This cap covers the power connections on top of a servo motor and anchors their cable. Positions are (along, across) from its centre; heights are above the flat housing.
- Four M2x5 screws at (±6.8, ±8), entering the housing by 3 mm.
- A rubber gasket, 1.5 mm thick, lies between cap and housing.
- Cable: 7 mm, axis 5.7 high, leaving forward. A hexagonal ferrule on it, 8.2 across flats and 2 long, two flats upright, is centred at 4.3 along and must resist pull, push and twist.
- A rubber grommet follows: neck radius 4.3 from 6.3 to 10.2 along, with a square heel over its first 1.4 mm, 8.6 wide and 9.6 high.
- Earth screw at (-2.9, -1.3), top at 6 mm. It stands on a cast pad 2.7 mm high, whose foot spans -6.0 to 2.0 along and -4.4 to 4.6 across; its lug reaches 4.5 across. Three cores go down at -7.7 along.
- Room: 20 mm high, 13 mm rearward.
- IP65, 98 °C; 50,000 a year.

Live cores lie under the cap and the housing is hot, so I mould it in flame-retardant PA6-GF30. All its inner shapes open downward, toward the housing, and the flanks have 3° of draft.

The gasket's recess is 1.15 mm deep. Bosses round the screws stand on the metal, so the gasket is squeezed by 0.35 mm and no more. They are 5.2 mm across and keep 1.5 mm of plastic round each hole. The heads sit 2 mm up, in scoops.

A narrow hood over the cable reaches 11.3 mm. Inside it, two ribs 0.9 mm thick trap the ferrule with 0.12 mm of play at each end, and a hexagonal pocket stops it turning. The roof is 1.4 mm thick, but only about 1 mm over the ferrule's upper corner.

The front notch has a radius of 4.1 mm and presses the grommet onto the cable. Pockets between the screws thin the heavy parts of the base.

CAD program (FreeCAD, mm):

```python
"""Power cap."""

import math

import FreeCAD as App
import Part
from FreeCAD import Vector

side = 40
metric = {2: (0.4, 1.6, 2.2), 2.5: (0.45, 2.05, 2.7), 3: (0.5, 2.5, 3.4)}
core_draft = 1
gasket_room = 1.15
cap_draft = 3
cap_wall = 1.4
hood_r = 1.3
scoop_d = 4.1
grommet_squeeze = 0.2
hood_blend_r, base_corner_r = 0.8, 0.9
seal_land = 1.4  # the gasket's width beside a screw's boss
ferrule_t = 0.6
ferrule_l = 2
ferrule_r = 1.5
ferrule_play = 0.12
grip_rib_t = 0.9
heel_l = 1.4
power_screw_x = 6.8
power_screw_y = 8
power_base = [(9.9, 10.9), (-8.5, 10.9), (-10.5, 7.6), (-11.5, 3.8)]  # half of the outline
power_base_h, power_h, power_screw_seat = 3.7, 11.3, 2
power_boss_d = 5.2  # a wall of 1.5 between each screw's hole and the gasket
power_hood_foot, power_hood_top = (-10.2, 9.8, 9.7), (-9, 9.6, 5.3)  # rear, front, half width
power_room = [(0, -9.3, 2.3, 4.8), (power_base_h + 2, -8.4, 2.2, 4.7), (power_h - cap_wall, -7.8, 2.1, 4.3)]  # height, rear, front, half width
grip_l = ferrule_l + 2 * (ferrule_play + grip_rib_t)  # two ribs with the ferrule between them, from the room's front to the grommet
power_grip_x = power_room[0][2] + grip_l / 2
power_cable_d, power_cable_h = 7, 5.7
power_neck = (power_grip_x + grip_l / 2, 10.2, 4.3)
power_heel = (power_neck[0], power_neck[0] + heel_l, 4.3, 9.6)  # from, to, half width, height
power_corings = [(0, 8.3, 6.6, 2.2)]  # place, length, width
power_gasket = [(12.3, 5.1), (9.9, 5.1), (9.9, 6.3), (-9.8, 6.3), (-10.7, 3.6)]
power_screws = [(x, y) for x in (-power_screw_x, power_screw_x) for y in (-power_screw_y, power_screw_y)]


def both_sides(half):
    return half + [(x, -y) for x, y in reversed(half)]


def polygon(points):
    return Part.makePolygon(points + points[:1])


def inset_by(height, taper):
    return height * math.tan(math.radians(taper))


def oblong(z, rear, front, half):
    return polygon([Vector(rear, -half, z), Vector(front, -half, z), Vector(front, half, z), Vector(rear, half, z)])


def slot(x, y, z, length, width):
    r = width / 2
    h = length / 2 - r
    return Part.Wire([
        Part.LineSegment(Vector(x - h, y - r, z), Vector(x + h, y - r, z)).toShape(),
        Part.Arc(Vector(x + h, y - r, z), Vector(x + h + r, y, z), Vector(x + h, y + r, z)).toShape(),
        Part.LineSegment(Vector(x + h, y + r, z), Vector(x - h, y + r, z)).toShape(),
        Part.Arc(Vector(x - h, y + r, z), Vector(x - h - r, y, z), Vector(x - h, y - r, z)).toShape(),
    ])


def arch(x, r, height, floor):
    """A round-topped outline across the lead; its legs spread for draft."""
    top = Part.Arc(Vector(x, r, height), Vector(x, 0, height + r), Vector(x, -r, height)).toShape()
    legs = Part.makePolygon([Vector(x, -r, height), Vector(x, -r - 0.1, floor), Vector(x, r + 0.1, floor), Vector(x, r, height)])
    return Part.Face(Part.Wire([top] + legs.Edges))


def heel_block(start, end, half, height, floor):
    inset = inset_by(height - floor, 0.6)
    return Part.makeLoft([oblong(floor, start, end, half), oblong(height, start + inset, end - inset, half - inset)], True, True)


def ferrule_section(x, cable_d, cable_h, play=0):
    """A hexagon about the lead, with two flats upright."""
    r = (cable_d / 2 + ferrule_t + play) / math.cos(math.radians(30))
    angles = [math.radians(30 + 60 * i) for i in range(6)]
    return Part.Face(polygon([Vector(x, r * math.cos(a), cable_h + r * math.sin(a)) for a in angles]))


def ferrule_pocket(x, cable_d, cable_h):
    """Its walls stop the ferrule from turning; the ribs before and behind it take pull and push."""
    reach, half = ferrule_l / 2 + ferrule_play, cable_d / 2 + ferrule_t + ferrule_play
    pocket = ferrule_section(x - reach, cable_d, cable_h, ferrule_play / 2).extrude(Vector(2 * reach, 0, 0))
    pocket = pocket.makeFillet(ferrule_r, [e for e in pocket.Edges if e.BoundBox.XLength > reach])
    box = Part.makeBox(side, side, cable_h + half * math.tan(math.radians(30)), Vector(-side / 2, -side / 2, 0))
    return pocket.fuse(box).common(heel_block(x - reach, x + reach, half, 2 * cable_h, 0))


def gasket_recess(gasket, screws, boss_d):
    """It is notched for the bosses, through which the screws clamp the cap to the metal"""
    recess = Part.Face(polygon([Vector(x, y, 0) for x, y in both_sides(gasket)])).extrude(Vector(0, 0, gasket_room))
    return recess.cut([Part.makeCylinder(boss_d / 2, gasket_room, Vector(x, y, 0)) for x, y in screws])


def cap_room(rows, grip_x, neck, heel, cable_d, cable_h, gasket, corings, base_h, screws, boss_d):
    """What the core forms: the gasket's recess, the room for the cores, the ferrule's pocket, and the notch that drops over the grommet."""
    room = Part.makeLoft([oblong(*row) for row in rows], True, True)
    # The wall swells beside the bosses, to press the gasket's whole width
    swell_r, swell_h = boss_d / 2 + seal_land, rows[-1][0]
    room = room.cut([
        Part.makeCone(swell_r, swell_r + inset_by(swell_h, core_draft), swell_h, Vector(x, y, gasket_room))
        for x, y in screws
    ])
    parts = [
        # The rear rib passes only the cores, the front rib the jacket
        arch(grip_x, cable_d / 2 - 0.5, cable_h, 0).extrude(Vector(-grip_l * 0.6, 0, 0)),
        arch(grip_x, cable_d / 2 + 0.05, cable_h, 0).extrude(Vector(grip_l * 0.6, 0, 0)),
        ferrule_pocket(grip_x, cable_d, cable_h),
        arch(neck[0], neck[2] - grommet_squeeze, cable_h, 0).extrude(Vector(10, 0, 0)),
        heel_block(*heel, 0),
        gasket_recess(gasket, screws, boss_d),
    ]
    coring_h = base_h - 1.1
    inset = inset_by(coring_h, 2)
    for x, y, length, width in corings:
        for at_y in (y, -y):
            foot = slot(x, at_y, 0, length, width)
            top = slot(x, at_y, coring_h, length - 2 * inset, width - 2 * inset)
            parts.append(Part.makeLoft([foot, top], True, True))
    for part in parts:
        room = room.fuse(part).removeSplitter()
    return room


def cap_flanks(base, height):
    top_z = height + 1
    inset = inset_by(top_z, cap_draft)
    foot = [Vector(x, y, 0) for x, y in both_sides(base)]
    top = []
    for i, point in enumerate(foot):
        before = (point - foot[i - 1]).normalize()
        after = (foot[(i + 1) % len(foot)] - point).normalize()
        n1, n2 = Vector(-before.y, before.x, 0), Vector(-after.y, after.x, 0)
        top.append(point + (n1 + n2) * (inset / (1 + n1.dot(n2))) + Vector(0, 0, top_z))
    flanks = Part.makeLoft([polygon(foot), polygon(top)], True, True)
    return flanks.makeFillet(base_corner_r, [e for e in flanks.Edges if 1 < e.CenterOfMass.z < height])


def cap_skin(base, base_h, height, foot, top, screws, screw_seat):
    skin = Part.makeLoft([oblong(base_h, *foot), oblong(height, *top)], True, True)
    skin = skin.makeFillet(hood_r, [e for e in skin.Edges if e.CenterOfMass.z > base_h + 1 and e.CenterOfMass.x < top[1] - 1])
    skin = skin.fuse(Part.makeBox(side, side, base_h, Vector(-side / 2, -side / 2, 0))).removeSplitter()
    # The hood's outline on top of the base
    hood_edges = [e for e in skin.Edges if abs(e.CenterOfMass.z - base_h) < 0.001 and e.Length < side - 1]
    skin = skin.makeFillet(hood_blend_r, hood_edges)
    skin = skin.common(cap_flanks(base, height))
    # Scoops down to the screws' seats
    skin = skin.cut([Part.makeCone(scoop_d / 2, scoop_d / 2 + 0.12, height, Vector(x, y, screw_seat)) for x, y in screws])
    return skin.cut([Part.makeCylinder(metric[2][2] / 2, screw_seat, Vector(x, y, 0)) for x, y in screws])


def power_cap_skin():
    return cap_skin(power_base, power_base_h, power_h, power_hood_foot, power_hood_top, power_screws, power_screw_seat)


def power_cap_room():
    return cap_room(power_room, power_grip_x, power_neck, power_heel, power_cable_d, power_cable_h, power_gasket, power_corings, power_base_h, power_screws, power_boss_d)


result = power_cap_skin().cut(power_cap_room()).removeSplitter()
Part.show(result)
```
